We need the floor of a small indoor robot, 50 a year. Datum: drum centre, x rearward, y sideways.

- Eight upright walls, 6.35 mm thick, stand on it. Their outer faces meet at (-168, ±89), (-91, ±166), (116, ±166) and (183, ±77). At mid-thickness each has M3 threads 15 mm from its corners and in the middle; the side walls have them at x = -83, -47, -4, 30, 52, 109. Locating holes, 3.2 mm and 7 deep, lie 27 mm from the corners.
- Castor: M6 stem at (-187, 0), wheel 21 mm off the stem, 42 N.
- Board pillars, M3: x -63 and 13 at y ±84 and ±124; x 108 and 164 at y 0 and ±47.
- Battery strap, M3 screws from above: (-119, ±35), (3, -35), (3, 5).
- Drive wheels: 202 mm diameter, axle at x = 70, 39 mm above our underside, inner faces at y = ±180.6.

Everything stands on this plate, so it also serves as the assembly jig. It is laser-cut from 4.76 mm 6061 plate, then drilled and reamed on the mill.

Sixteen reamed 2.98 mm seats take 3 mm dowels, two per wall. The walls' 3.2 mm holes drop over them, and screws through 3.4 mm holes only clamp. The strap screws come from above, so their four holes are tapped.

A 406 mm circle leaves a 35 mm ledge ahead of the front wall for the castor. With its wheel swung forward, the load acts 40 mm from the wall: 42 N x 40 mm = 1.7 Nm, or about 7 MPa in a strip 60 mm wide.

For the wheels, the circle is cut off at y = ±167.5 from x = -28 rearward. That is 1.5 mm outside the side walls and 13 mm from the wheels. The notch's front edge slants 25 degrees, and its inner corner is rounded.

The part in FreeCAD (millimetres):

```python
"""Bottom plate."""

import math
import FreeCAD as App
import Part
from FreeCAD import Vector

M3 = 3
M3_FREE = 3.4
PLATE_D = 406
PLATE_T = 4.76
WALL_T = 6.35  # 1/4 inch flat bar with both edges milled square
FRONT_X, FRONT_Y = -168, 89
REAR_X, REAR_Y = 183, 77
SIDE_Y, SIDE_FROM, SIDE_TO = 166, -91, 116
CORNERS = [(FRONT_X, FRONT_Y), (FRONT_X, -FRONT_Y), (SIDE_FROM, -SIDE_Y), (SIDE_TO, -SIDE_Y),
           (REAR_X, -REAR_Y), (REAR_X, REAR_Y), (SIDE_TO, SIDE_Y), (SIDE_FROM, SIDE_Y)]
WALLS = range(8)
LEFT, RIGHT = 2, 6
NOTCH_X, NOTCH_Y, NOTCH_SLANT = -28, 167.5, 25  # inner corner of the wheel's notch, and the angle of its front edge
END_SCREW = 15  # from a panel's corner to its outer screws
SIDE_SCREWS_BELOW_X = (-83, -47, -4, 30, 52, 109)  # clear of the motor plate's seat and screws
DOWEL_D = 3
END_DOWEL = 27
DOWEL_SEAT = 2.98
CASTOR_X = -187
STEM_HOLE = 6.6
BATTERY_X = -58
STRAP_SCREWS = [(-61, -35), (-61, 35), (61, -35), (61, 5)]
POWER_X = 136
POWER_HOLES = [(x, y) for x in (-28, 28) for y in (-47, 0, 47)]
SENSOR_BOARD_X = -25
SENSOR_BOARD_Y = 104
SENSOR_BOARD_HOLES = [(x, y) for x in (-38, 38) for y in (-20, 20)]


def wall_run(wall):
    return Vector(*CORNERS[(wall + 1) % 8], 0) - Vector(*CORNERS[wall], 0)


def along_side(wall, x):
    return (x - (SIDE_FROM + SIDE_TO) / 2) * (1 if wall == LEFT else -1)


def edge_screws(wall):
    if wall in (LEFT, RIGHT):
        return [along_side(wall, x) for x in SIDE_SCREWS_BELOW_X]
    return [k * (wall_run(wall).Length / 2 - END_SCREW) for k in (-1, 0, 1)]


def edge_dowels(wall):
    """Place along the panel."""
    return [k * (wall_run(wall).Length / 2 - END_DOWEL) for k in (-1, 1)]


def on_plate(wall, x):
    run = wall_run(wall)
    along = run * (1 / run.Length)
    outward = along.cross(Vector(0, 0, 1))
    point = Vector(*CORNERS[wall], 0) + run * 0.5 + along * x - outward * (WALL_T / 2)
    return point.x, point.y


BOTTOM_SCREWS = [on_plate(wall, x) for wall in WALLS for x in edge_screws(wall)]
DOWELS = [on_plate(wall, x) for wall in WALLS for x in edge_dowels(wall)]
FLOOR_SPACERS = ([(SENSOR_BOARD_X + x, side * SENSOR_BOARD_Y + y) for side in (-1, 1) for x, y in SENSOR_BOARD_HOLES]
                 + [(POWER_X + x, y) for x, y in POWER_HOLES])
STRAP_FEET = [(BATTERY_X + x, y) for x, y in STRAP_SCREWS]


def plate_blank():
    depth = PLATE_D - NOTCH_Y  # well past the rim
    points = [(NOTCH_X, NOTCH_Y), (PLATE_D, NOTCH_Y), (PLATE_D, PLATE_D),
              (NOTCH_X - depth * math.tan(math.radians(NOTCH_SLANT)), PLATE_D), (NOTCH_X, NOTCH_Y)]
    notch = Part.Face(Part.makePolygon([Vector(x, y, 0) for x, y in points])).extrude(Vector(0, 0, PLATE_T))
    inner_corner = Vector(NOTCH_X, NOTCH_Y, PLATE_T / 2)
    notch = notch.makeFillet(PLATE_T, [e for e in notch.Edges if (e.CenterOfMass - inner_corner).Length < 0.01])
    disc = Part.makeCylinder(PLATE_D / 2, PLATE_T)
    disc.rotate(Vector(0, 0, 0), Vector(0, 0, 1), 90)  # the rim's seam falls in a notch
    return disc.cut([notch, notch.mirror(Vector(0, 0, 0), Vector(0, 1, 0))])


def holes(diameter, places):
    return [Part.makeCylinder(diameter / 2, 3 * PLATE_T, Vector(x, y, -PLATE_T)) for x, y in places]


plate = plate_blank()
plate = plate.cut(
    holes(STEM_HOLE, [(CASTOR_X, 0)])
    + holes(M3_FREE, BOTTOM_SCREWS + FLOOR_SPACERS)
    + holes(M3, STRAP_FEET)  # tapped
    + holes(DOWEL_SEAT, DOWELS)  # reamed
)
sink = DOWEL_D / 2 + 0.3  # 90 degree countersink, as deep as its radius
plate = plate.cut([Part.makeCone(0, sink, sink, Vector(x, y, PLATE_T - sink)) for x, y in DOWELS])

result = plate
Part.show(result)
```
